This rail runs along the right wall of a machine enclosure, between lower posts and short upper posts whose ends are 100 mm apart. It has 6300 mm of length and must stay within 60 mm of depth. All positions are from its front end. Wall panels are held by M6 screws, put in from inside the machine, at 194.5, 1420, 5755.5 and 6105.5 mm, 26 mm below the rail's axis. Door locks hang under it at 490, 2285, 3550 and 4815 mm, each on two M5 screws 120 mm apart, and each can be pulled outward with 500 N; the widest gap between lower posts there is 1410 mm. Upper posts, and the cross frames that hold the rail against an outward pull, stand only at 30, 2955 and 6270 mm. Cables are tied along the inner face every 320 mm from 230 to 2790 mm, and an M5 earthing post stands on top at 4330 mm. We need 12 a year, for indoor use.

A lock's pull is the load that counts. The lower posts end at the rail and hardly hold it against an outward pull, so it spans the 3315 mm between two cross frames. The lock at 4815 mm hangs 1860 mm from one and 1455 mm from the other: 500 × 1860 × 1455/3315 = 408 N m. A standard steel tube of 60 × 100 × 4 mm takes that at about 18 MPa. It bends some 2.5 mm while the pull lasts and then springs back, so the doors stay aligned. It fills the gap between the posts and welds to both. It is sawn from S235 stock, drilled, tapped and welded in before it is painted. The M5 threads and the earthing post's seat are masked, because paint there could break the earth path.

The panel screws go in from inside. Each has a 12 mm hole in the inner wall, through which the head passes, and a 6.6 mm hole in the outer wall, on which it bears. The tube is therefore not crushed when the screw is tightened. The 4 mm wall gives five turns of M5 thread, so the locks and the earthing post screw straight into it without nuts that nobody could reach. Pairs of 7 mm holes, 20 mm apart, take the cable ties.

CAD program (OpenSCAD, mm):

```openscad
// Right mid rail.

$fn = 96;
eps = 0.1;

function both(half, middle = 0) = [middle - half, middle + half];

CLEAR_6 = 6.6;
KEY_ACCESS = 12;
LENGTH = 6400;
DEPTH = 50;
SEAM = 12;
JOINT = 2;       // half gaps at a plain seam and at a hinged one
HINGE_GAP = 12;
TUBE = 60;       // wall frames
TUBE_WALL = 4;
MID_RAIL_H = 100;
LIP_SCREW = 20;
PARTITION_Y = 3005;
RIGHT_SEAMS = [440, 1275, 1665, 2335, PARTITION_Y, 3600, 4130, 4865, 5600];
EDGE_SCREW = (RIGHT_SEAMS[0] - JOINT - DEPTH - 1) / 2;  // a panel's screws stand half a corner panel from its edge
PANELS = [
    [DEPTH + 1, RIGHT_SEAMS[0] - JOINT],                          // Corner panel
    [RIGHT_SEAMS[1] + HINGE_GAP, RIGHT_SEAMS[2] - HINGE_GAP],     // Filler panel
    [RIGHT_SEAMS[8] + HINGE_GAP, LENGTH - DEPTH - 1],             // Button panel
];
GUARD_HOLES = both(60);
GUARDS = [RIGHT_SEAMS[0] + 100, RIGHT_SEAMS[3], RIGHT_SEAMS[5], RIGHT_SEAMS[7]];
RAIL_TIES = [280 : 320 : PARTITION_Y - 1];
TIE_SPAN = 20;
TIE_HOLE = 7;
RAIL_EARTH_Y = 4380;
EARTH_HOLE = 5;
GUARD_HOLE = 5;

// Two screws along an edge, or one in the middle of a narrow tray's.
function screw_spread(wide, edge, middle = 0) =
    wide / 2 - edge > 45 ? both(wide / 2 - edge, middle) : [middle];

// Where along a wall the screws of its panels stand.
function screw_line(table, edge) =
    [for (span = table) each screw_spread(span[1] - span[0], edge, (span[0] + span[1]) / 2)];

// Position along the rail from its middle, toward the rear.
// s starts at the enclosure's front, 50 mm before the rail's front end.
function own(s) = s - LENGTH / 2;

module rounded_rectangle(wide, high, radius) {
    offset(r = radius)
        square([wide - 2 * radius, high - 2 * radius], center = true);
}

module box_tube(wide, high, wall, length) {
    rotate([90, 0, 90])
        linear_extrude(height = length, center = true)
            difference() {
                rounded_rectangle(wide, high, 2 * wall);
                rounded_rectangle(wide - 2 * wall, high - 2 * wall, wall);
            }
}

module hole_y(diameter, start, end, x, z) {
    translate([x, start, z])
        rotate([-90, 0, 0])
            cylinder(d = diameter, h = end - start);
}

module hole_z(diameter, start, end, x) {
    translate([x, 0, start])
        cylinder(d = diameter, h = end - start);
}

// For screws whose heads pass a frame tube's inner wall and bear on its outer one.
module outer_wall_hole(x, z) {
    hole_y(CLEAR_6, -TUBE / 2 - eps, 0, x, z);
    hole_y(KEY_ACCESS, 0, TUBE / 2 + eps, x, z);
}

// The rail about its own axis, with the holes of what it carries.
module right_mid_rail() {
    difference() {
        box_tube(TUBE, MID_RAIL_H, TUBE_WALL, LENGTH - 2 * DEPTH);

        for (s = screw_line(PANELS, EDGE_SCREW))
            outer_wall_hole(own(s), -SEAM / 2 - LIP_SCREW);

        for (y = RAIL_TIES, z = both(TIE_SPAN / 2))
            hole_y(TIE_HOLE, 0, TUBE / 2 + eps, own(y), z);

        hole_z(EARTH_HOLE, 0, MID_RAIL_H / 2 + eps, own(RAIL_EARTH_Y));

        for (y = GUARDS, u = GUARD_HOLES)
            hole_z(GUARD_HOLE, -MID_RAIL_H / 2 - eps, 0, own(y + u));
    }
}

right_mid_rail();
```
